The two rear casters of a 1.2 t indoor robot share one cross beam that rocks about a lengthwise pivot. Please design the beam. Heights are from the floor, and sideways distances from the pivot.

- Pivot: 90 mm high, in a sleeve 45 mm in diameter and 23.6 mm long. Bearing seats stand 14 mm before and behind the beam's mid-plane.
- Casters: on pads 108 mm wide, centred 125 mm to each side, with their tops at 110 mm. The wheels trail 30 mm behind the swivel axis, and swing all round.
- Buffers: one 40 mm disc presses down above each caster, its face at 121.5 mm. Both hang from a bar that runs above the beam, with its underside at 146 mm.
- Floor plate: top at 35 mm. Under the beam it reaches only 47 mm to each side, where the casters' openings begin. The swing is 3° each way and must end on this plate.

Each caster pushes up with as much as 3.3 kN, and the load varies at every floor joint for years. Yearly need: 300.

Between the buffer face and the caster pad there are only 11.5 mm, so the beam is thin over the casters and must gain depth inboard. A single profile in 15 mm S355 plate, laser cut, gives that freedom and leaves 6.5 mm to the bearing seats.

The critical place is where the pad's weld ends, 71 mm from the pivot. Driving straight, the caster acts 54 mm further out: 3.3 kN x 54 mm is 178 Nm. The neck there is 30 mm high, so this bends it with 79 MPa, and the 30 mm trail twists it with 99 Nm, or 60 MPa of shear. In a turn the caster can swing outward, which makes the lever 84 mm: 277 Nm and 123 MPa. The plate yields only at 355 MPa, but weld ends tire first, so this life needs a test, with the casters turned as well as straight.

- The top runs at 140 mm over the middle and drops to a flat at 121.5 mm under each buffer.
- Rounded corners of 12 mm below and 20 mm above ease the neck.
- Two heels, 25 to 46 mm from the pivot, are sloped at 3° and land flat on the floor plate.
- The 45.3 mm hole leaves 0.3 mm for welding in the sleeve.

The model, in CadQuery:

```python
"""Caster beam. A buffer bears on the flat over each caster, and two heels end the swing.
It is drawn lying down: X runs sideways from the pivot, Y is the height from the floor, and Z the plate's thickness."""

import cadquery as cq
from math import cos, radians, tan

UNDERSIDE, BASE_T = 25, 10
BASE_TOP = UNDERSIDE + BASE_T
AXLE_Z = 90
SEAT_H = AXLE_Z - BASE_TOP
BOSS_D = 45
WELD_GAP = 0.3
BUFFER_D = 40
BUFFER_H = 25
BUFFER_SET = 0.5
ROCKER_T = 15
ARM_TOP = 140
BEAM_LOW = 45
SWING = 3
BEAM_HEEL = (25, 46)
BAR_UNDER = 146
CASTER_Y = 125
CASTER_H = 100
CASTER_HOLES = (60, 84)
PAD_T = 10


def across(half):
    """The corners of a half at +x, followed by their mirror images."""
    return half + [(-x, y, r) for x, y, r in half[::-1]]


def heel_height(arm):
    """A heel so far from its pivot lands flat on the base plate at the end of the swing."""
    return AXLE_Z - SEAT_H / cos(radians(SWING)) + arm * tan(radians(SWING))


pad, tip, flat = CASTER_H + PAD_T, CASTER_Y + CASTER_HOLES[1] / 2, BAR_UNDER - BUFFER_H + BUFFER_SET
heel = [(BEAM_HEEL[0] - 8, BEAM_LOW, 8), *((y, heel_height(y), 2) for y in BEAM_HEEL)]
corners = across([*heel, (60, pad, 12), (tip, pad, 0), (tip, flat, 5), (CASTER_Y - BUFFER_D / 2 - 5, flat, 8), (80, ARM_TOP, 20)])

beam = (
    cq.Workplane("XY")
    .polyline([(x, y) for x, y, _ in corners])
    .close()
    .moveTo(0, AXLE_Z)
    .circle((BOSS_D + WELD_GAP) / 2)
    .extrude(ROCKER_T)
)
for x, y, radius in corners:
    if radius:
        beam = beam.edges(cq.selectors.NearestToPointSelector((x, y, ROCKER_T / 2))).fillet(radius)

result = beam
```
